The battery of an unmanned boat is reached through this cover on the foredeck, which also carries the camera. X runs aft, Z up, in mm.

- The deck's seat is flat at Z 322. A coaming stands on it, 163 x 230 outside and 10 high, centred on X 222.5.
- A foam gasket round the coaming, 4 thick, is to be squeezed by about 30 %.
- Two rubber latches, at X 213 on either side, pull down with 50 N each on knobs at Z 343. Each knob takes an M4 screw.
- Camera: 0.52 kg, three M4 on a circle of 90, one of them straight ahead. It sits at X 250, Z 367, and leans 5 degrees forward. Its seal reaches a radius of 53 at the screws.
- A network plug of 14 x 10 passes through under the camera.
- It is lifted off by hand, in sun and spray. 200 a year.

A light cap with a skirt does the job, vacuum formed in ASA, which stands sunlight. It starts as 4 mm sheet: the cap has about 1.6 times the area of its footprint, so the sheet thins to the drawn 2.5 on average. The skirt is 171 x 238 at its rim, so it drops over the coaming with 1.5 mm to spare at the rim and 1 mm at the coaming's top, and its 4 degrees of draft free it from the plug.

The rim itself presses the gasket. Its edge covers about 1,965 mm², so the latches' 100 N give 0.05 MPa. The rim sits at Z 324.8, with the foam squeezed from 4 to 2.8.

The top slopes 5 degrees, which sets the camera's lean without a wedge. Ahead of X 182 it falls more steeply to the nose. That bend is rounded at 60, and the flat starts at about X 192, so the camera's foremost seal ear, which ends at X 197, lies wholly on it.

The 20 mm cable hole passes the plug, whose diagonal is 17.2.

The part in FreeCAD (millimetres):

```python
"""Fore hatch."""

import math

import FreeCAD as App
import Part
from FreeCAD import Vector

UP = Vector(0, 0, 1)
SIDES = -1, 1
CLEARANCE = {2.5: 2.9, 3: 3.4, 4: 4.5, 5: 5.5, 6: 6.6}
WALL = 2.5
HATCH_SEAT_Z = 322
HATCH_X, HATCH_L, HATCH_W, HATCH_R, HATCH_EDGE_R, HATCH_DRAFT = 222.5, 171, 238, 14, 10, 4
HATCH_RIM_Z = HATCH_SEAT_Z + 2.8
CAMERA_X, CAMERA_Z, CAMERA_LEAN = 250, 367, 5
HATCH_BREAK_X, HATCH_BREAK_R, HATCH_NOSE_Z = 182, 60, 341
CAMERA_PCD = 90
CAMERA_CABLE_D = 20
LATCH_X = 213
KEEPER_V = 21


def rounded(corners, grow=0):
    """The face inside corners (u, v) or (u, v, radius), listed anticlockwise, grown all round by grow."""
    points = [Vector(corner[0], corner[1], 0) for corner in corners]
    ways = [(b - a).normalize() for a, b in zip(points, points[1:] + points[:1])]
    runs = []
    for k, (point, corner) in enumerate(zip(points, corners)):
        before, after = ways[k - 1], ways[k]
        turn = before.getAngle(after)
        outward = (before + after).cross(UP).normalize()
        if len(corner) > 2:
            centre = point - outward * (corner[2] / math.cos(turn / 2))
            radius = corner[2] + grow
            first, last = before.cross(UP), after.cross(UP)
            angle = math.degrees(math.atan2(first.y, first.x))
            arc = Part.makeCircle(radius, centre, UP, angle, angle + math.degrees(turn))
            runs.append((centre + first * radius, arc, centre + last * radius))
        else:
            point = point + outward * (grow / math.cos(turn / 2))
            runs.append((point, None, point))
    edges = []
    for (start, arc, end), (onward, *_) in zip(runs, runs[1:] + runs[:1]):
        if arc:
            edges.append(arc)
        edges.append(Part.LineSegment(end, onward).toShape())
    return Part.Face(Part.Wire(edges))


def oblong(length, width, radius, grow=0):
    return rounded([(x * length / 2, y * width / 2, radius) for x, y in ((-1, -1), (1, -1), (1, 1), (-1, 1))], grow)


def polar(radius, count, start=0):
    return [Vector(radius * math.cos(a), radius * math.sin(a), 0)
            for a in (math.radians(start + 360 * k / count) for k in range(count))]


def tan(degrees):
    return math.tan(math.radians(degrees))


def seat(origin, outward):
    return App.Placement(origin, App.Rotation(UP, outward))


def keeper_seat(side):
    z = HATCH_SEAT_Z + KEEPER_V
    return seat(Vector(LATCH_X, side * (HATCH_W / 2 - (z - HATCH_RIM_Z) * tan(HATCH_DRAFT)), z),
                Vector(0, side, tan(HATCH_DRAFT)))


CAMERA_SEAT = App.Placement(Vector(CAMERA_X, 0, CAMERA_Z), App.Rotation(Vector(0, 1, 0), -CAMERA_LEAN))
CAMERA_SCREWS = polar(CAMERA_PCD / 2, 3, 60)
HATCH_HOLES = [*((keeper_seat(side), CLEARANCE[4]) for side in SIDES),
               *((CAMERA_SEAT * App.Placement(at, App.Rotation()), CLEARANCE[4]) for at in CAMERA_SCREWS),
               (CAMERA_SEAT, CAMERA_CABLE_D)]


def drills(holes, wall=WALL):
    """What the drills take out of a wall."""
    return [Part.makeCylinder(d / 2, wall + 2, Vector(0, 0, -wall - 1)).transformed(place.toMatrix())
            for place, d in holes]


def hatch_body(wall, below=0):
    """The hatch as a solid, wall inside its skin, carried on below its rim."""
    def top(x):
        return CAMERA_Z + (x - CAMERA_X) * tan(CAMERA_LEAN)

    front, rear = HATCH_X - HATCH_L / 2, HATCH_X + HATCH_L / 2
    fall = (top(HATCH_BREAK_X) - HATCH_NOSE_Z) / (HATCH_BREAK_X - front)
    crown = [(front - 20, 250), (rear + 20, 250), (rear + 20, top(rear + 20)),
             (HATCH_BREAK_X, top(HATCH_BREAK_X), HATCH_BREAK_R), (front - 20, HATCH_NOSE_Z - 20 * fall)]

    sections = []
    for height in (-below, 60):
        section = oblong(HATCH_L, HATCH_W, HATCH_R, -height * tan(HATCH_DRAFT) - wall).OuterWire
        section.translate(Vector(HATCH_X, 0, HATCH_RIM_Z + height))
        sections.append(section)
    body = Part.makeLoft(sections, True, True)

    profile = rounded(crown, -wall)
    profile.rotate(Vector(0, 0, 0), Vector(1, 0, 0), 90)
    profile.translate(Vector(0, HATCH_W, 0))
    body = body.common(profile.extrude(Vector(0, -2 * HATCH_W, 0)))

    edges = [edge for edge in body.Edges if edge.BoundBox.ZMin > HATCH_RIM_Z + 5
             and not (abs(edge.CenterOfMass.y) < 1 and front + 10 < edge.CenterOfMass.x < rear - 10)]
    return body.makeFillet(HATCH_EDGE_R - wall, edges)


hatch = hatch_body(0).cut([hatch_body(WALL, 1), *drills(HATCH_HOLES)])

result = hatch
Part.show(result)
```
